Two bays of a nitrogen dry cabinet share one gas feed, and each needs its own shut-off. Design the body for our bought solenoid operators.

Datum: the base floor's top, midway between M4 nuts at x ±38 mm under it; y points rearward.

- Outlets: G1/8 fittings facing up at x ±20, y 0.
- Feed: G1/8 fittings at either end, y −14.5, 12.7 mm above the floor. Gas passes on to a neighbouring unit, or that end is plugged.
- Operators: at x ±20, facing forward, at that height. The M12 × 1 nose is 4.5 mm long and seals under its hexagon. A 6.6 mm plunger with a rubber pad closes 15 mm beyond that face and lifts 1.2 mm.

The fittings and operators have 17 mm hexagons. Each valve passes 100 L/min without throttling the meter upstream, and shuts without power. Pressure is 2 bar, 6 bar in a fault. Yearly need: 300.

All passages are straight, so the block is sawn from 38.1 × 25.4 mm bar in 6061-T6, drilled, milled and tapped in four set-ups, and anodised.

A 6 mm gallery joins both ends through the two valve cavities. It fits between the end of the M12 thread, 7.5 mm deep, and the seat at 15 mm. The 11 mm cavity leaves 2.2 mm round the plunger, so gas reaches the next valve past a shut one.

Each 4 mm orifice leads to an outlet drilled from above. At 1.2 mm lift the gap at the seat is π × 4 × 1.2 = 15 mm², more than the orifice's 12.6 mm², so the lift doesn't throttle the flow.

Supply pressure helps to shut the valve. The seat is a raised rim, 4.6 mm outside, with only 4 mm² of land. At 2 bar the gas alone gives 0.2 × 12.6 = 2.5 N, or 0.6 MPa on the pad.

The model, in OpenSCAD:

```openscad
// Valve block. A gallery runs through two valve cavities; an orifice in each raised seat leads to an outlet on top.
// Here y = 0 is the block's front face; the brief's datum lies at y = 26.

$fn = 96;
eps = 0.01;

G8 = 9.73;
G8_DRILL = 8.8;
G8_DEEP = 10;
BLOCK = [90, 38.1, 25.4];
STATIONS = [20, -20];
BLOCK_SCREWS = [-38, 38];
VALVE_Z = 12.7;
GALLERY_Y = 11.5;
OUTLET_Y = 26;
GALLERY_D = 6;
END_BORE_L = 13;
OUTLET_L = 17;
VALVE_THREAD = 12;
VALVE_DEEP = 7.5;
CAVITY_D = 11;
SEAT_Y = 15;
ORIFICE = 4;
// raised rim round the orifice, and its root
SEAT_D = 4.6;
SEAT_H = 0.8;
SEAT_R = 0.762;

length = BLOCK[0];
height = BLOCK[2];

// Half section of a bore, from the face at y = 0 down.
module bore_profile(d, deep) {
    translate([0, -deep]) square([d / 2, deep + eps]);
}

module port_profile(thread, deep, drill, length) {
    bore_profile(thread, deep);
    bore_profile(drill, length);
}

// A tapped port, sunk from the origin along -z.
module port(thread, deep, drill, length) {
    rotate_extrude() port_profile(thread, deep, drill, length);
}

// Half section of the groove that leaves the seat standing.
module moat_profile() {
    root_y = -SEAT_Y - SEAT_H + SEAT_R;
    polygon(concat(
        [[SEAT_D / 2, -SEAT_Y + eps], [CAVITY_D / 2, -SEAT_Y + eps]],
        [for (a = [0:-5:-90])
            [CAVITY_D / 2 - SEAT_R + SEAT_R * cos(a), root_y + SEAT_R * sin(a)]],
        [for (a = [-90:-5:-180])
            [SEAT_D / 2 + SEAT_R + SEAT_R * cos(a), root_y + SEAT_R * sin(a)]]
    ));
}

module valve_cavity() {
    rotate_extrude() {
        port_profile(VALVE_THREAD, VALVE_DEEP, CAVITY_D, SEAT_Y);
        bore_profile(ORIFICE, OUTLET_Y);
        moat_profile();
    }
}

difference() {
    translate([-length / 2, 0, 0]) cube(BLOCK);

    // gallery and its end ports
    for (side = [-1, 1])
        translate([side * length / 2, GALLERY_Y, VALVE_Z])
            rotate([0, side * 90, 0])
                port(G8, G8_DEEP, G8_DRILL, END_BORE_L);
    translate([0, GALLERY_Y, VALVE_Z])
        rotate([0, 90, 0])
            cylinder(d = GALLERY_D, h = length + 2 * eps, center = true);

    // valve cavities
    for (x = STATIONS)
        translate([x, 0, VALVE_Z])
            rotate([90, 0, 0])
                valve_cavity();

    // outlets
    for (x = STATIONS)
        translate([x, OUTLET_Y, height])
            port(G8, G8_DEEP, G8_DRILL, OUTLET_L);

    // block screws
    for (x = BLOCK_SCREWS)
        translate([x, OUTLET_Y, -eps])
            cylinder(r = 2.25, h = height + 2 * eps);
}
```
